In a small planetary gear, three planet wheels turn on pins that stand in a carrier. This piece ties the pins' free ends together. z = 0 is its face toward the wheels.

- Pins: three, hardened, 4 mm across, 120 degrees apart at 8.4 mm from the axis. They end at z = 2 and must sit tight.
- The sun gear, 5.84 mm over its teeth, passes through the middle, also during assembly.
- The ring gear's teeth surround it, 27.76 mm across their tips.
- The next part above begins at z = 2.7.
- Load: 5 N·m over the three pins. Their other ends are pressed into the carrier, whose face is at z = -8.5, and the wheels run midway between. Nothing but the pins holds this piece.
- Greased; 200 a year.

Each pin carries 5,000 / (3 x 8.4) = 198 N at the middle of its wheel. The plate hangs on the pins alone, so it can take none of the torque off them: the carrier takes it all, and the plate keeps the pins' free ends spaced and square. Holding them square takes about 198 x 4.25² / (2 x 8.5) = 210 N·mm a pin. On a 4 mm pin in 2 mm of steel this presses the hole's edges with 6 x 210 / (4 x 2²) = 79 MPa, so plain S235 sheet will do. Two millimetres also ends flush with the pins and leaves 0.7 mm to the part above.

The disc and its centre hole are laser-cut. The three pin holes are not: they set the wheels' spacing and need a press fit, so they are drilled and finished in a jig to 3.98 mm.

The outside is 26 mm, 0.88 mm clear of the ring gear's teeth. The 8 mm centre hole lets the sun through with 1.08 mm all round. That leaves 2.4 mm of metal inside each pin hole and 2.6 mm outside it. The grease protects it, so it is only oiled.

The part in FreeCAD (millimetres):

```python
"""Carrier plate."""

import math
import FreeCAD as App
import Part
from FreeCAD import Vector

PRESS = 0.02
MODULE = 0.4
SUN_TEETH = 12
PLANET_TEETH = 30
PLANET_R = MODULE * (SUN_TEETH + PLANET_TEETH) / 2
PLANET_PIN = 4
CARRIER_D = 26
CAGE_T = 2
CAGE_BORE = 8


def polar(r, *angles):
    return [Vector(r * math.cos(math.radians(a)), r * math.sin(math.radians(a)), 0) for a in angles]


PLANET_ANGLES = (0, 120, 240)
PLANETS = polar(PLANET_R, *PLANET_ANGLES)

plate = Part.makeCylinder(CARRIER_D / 2, CAGE_T)
bore = Part.makeCylinder(CAGE_BORE / 2, CAGE_T + 2, Vector(0, 0, -1))
pin_holes = [
    Part.makeCylinder(PLANET_PIN / 2 - PRESS / 2, CAGE_T + 2, p + Vector(0, 0, -1))
    for p in PLANETS
]
plate = plate.cut([bore] + pin_holes)

result = plate
Part.show(result)
```
